When a press brake bends, each cylinder body is pushed up along its mount with 329 kN (230 bar on a 135 mm bore). The six M20 screws that hold the body pass through 22 mm holes and can't take that thrust. This part must.

- Body and mount meet in an upright plane, 190 mm wide. Both may be grooved right across.
- Heights count from the body's lower edge. Screws at 70 and 175 leave a free band from 81 to 164.
- The body's wall is 27.5 mm thick there, and at least 15 mm must remain under the groove. The mount is 30 mm thick.
- The part must stay on the mount while the heavy body is brought up from the front.
- The thrust comes a million times and must not work the part loose.
- Yearly quantity: 400.

A plain rectangular key across the full 190 mm carries the thrust, half of it sunk in each piece. It is 20 mm thick and 40 mm high.

With 10 mm in each groove the flanks carry 329,000 / (10 x 190) = 173 N/mm², which suits C45 without hardening. The cylinder wall keeps 17.5 mm. Across the joint the key shears with about 45 N/mm², the screw holes taken off. Its 40 mm fit well inside the 83 mm between the screws.

I mill it from flat bar, with both flanks in one set-up, so that they are parallel and bear along their whole length.

Two M8 screws, 60 mm to either side of the middle, hold it in the mount's groove during assembly. Their heads sit in counterbores 10 mm deep, 2 mm below the face, so the body can close over them. They carry none of the thrust.

The part in build123d (millimetres):

```python
"""Cylinder key. Origin in its middle, in the plane where body and mount meet, 122 above the body's lower edge; z points up, -y to the body."""

import math
from build123d import *

JAW_FRONT = 95
CYL_HALF = JAW_FRONT
KEY_H = 40
KEY_T = 20
KEY_SCREW_X = 60
CLEAR = {3: 3.4, 4: 4.5, 5: 5.5, 6: 6.6, 8: 9, 10: 11, 12: 13.5, 16: 17.5, 20: 22}
CAP_HEAD = {3: (5.5, 2.5), 4: (7, 3), 5: (8.5, 4), 6: (10, 5), 8: (13, 6), 10: (16, 8), 12: (18, 10), 16: (24, 14), 20: (30, 17)}  # head, key
Y = Vector(0, 1, 0)
CUT = Mode.SUBTRACT


def facing(at, way, across=None):
    """A place whose z points along way."""
    return Plane(at, x_dir=across, z_dir=way).location


def both(half):
    return (-half, half)


def oblong(us, vs, r=0):
    return [(us[0], vs[0], r), (us[1], vs[0], r), (us[1], vs[1], r), (us[0], vs[1], r)]


def rounded_path(points, radii, closed):
    """Straight lines through points, with an arc at each corner that has a radius."""
    ends, arcs = [], []
    for k, (p, r) in enumerate(zip(points, radii)):
        if not r:
            ends.append((p, p))
            arcs.append([])
            continue
        back, on = (points[k - 1] - p).normalized(), (points[(k + 1) % len(points)] - p).normalized()
        half = math.acos(back.dot(on)) / 2
        ends.append((p + back * (r / math.tan(half)), p + on * (r / math.tan(half))))
        arcs.append([Edge.make_three_point_arc(ends[k][0], p + (back + on).normalized() * (r / math.sin(half) - r), ends[k][1])])
    edges = []
    for k in range(len(points) - (not closed)):
        a, b = ends[k][1], ends[(k + 1) % len(points)][0]
        edges += arcs[k] + ([Edge.make_line(a, b)] if (b - a).length > 1e-6 else [])
    return Wire(edges)


def outline(spots):
    """A sketch from corners (u, v) or (u, v, radius)."""
    return Face(rounded_path([Vector(*s[:2]) for s in spots], [s[2] if len(s) > 2 else 0 for s in spots], True))


def prism(plane, spots, span, mode=Mode.ADD):
    extrude(plane.offset(span[0]) * outline(spots), span[1] - span[0], dir=plane.z_dir, mode=mode)


def along_z(spots, span, mode=Mode.ADD):
    """Extrudes an (x, y) outline."""
    prism(Plane.XY, spots, span, mode)


def block(xs, ys, zs, mode=Mode.ADD):
    along_z(oblong(xs, ys), sorted(zs), mode)


def bosses(points, way, d, length, mode=Mode.ADD):
    with Locations(*[facing(p, way) for p in points]):
        Cylinder(d / 2, length, align=(Align.CENTER, Align.CENTER, Align.MIN), mode=mode)


def drill(points, way, d, depth):
    bosses(points, way, d, depth, CUT)


def counterbore(points, way, d, depth, sunk):
    """Clearance holes for socket cap screws."""
    drill(points, way, CLEAR[d], depth)
    drill(points, way, CAP_HEAD[d][0] + (1 if d < 12 else 2), sunk)


with BuildPart() as part:
    block(both(CYL_HALF), both(KEY_T / 2), both(KEY_H / 2))
    counterbore([(x, -KEY_T / 2, 0) for x in both(KEY_SCREW_X)], Y, 8, KEY_T, KEY_T / 2)

result = part.part
```
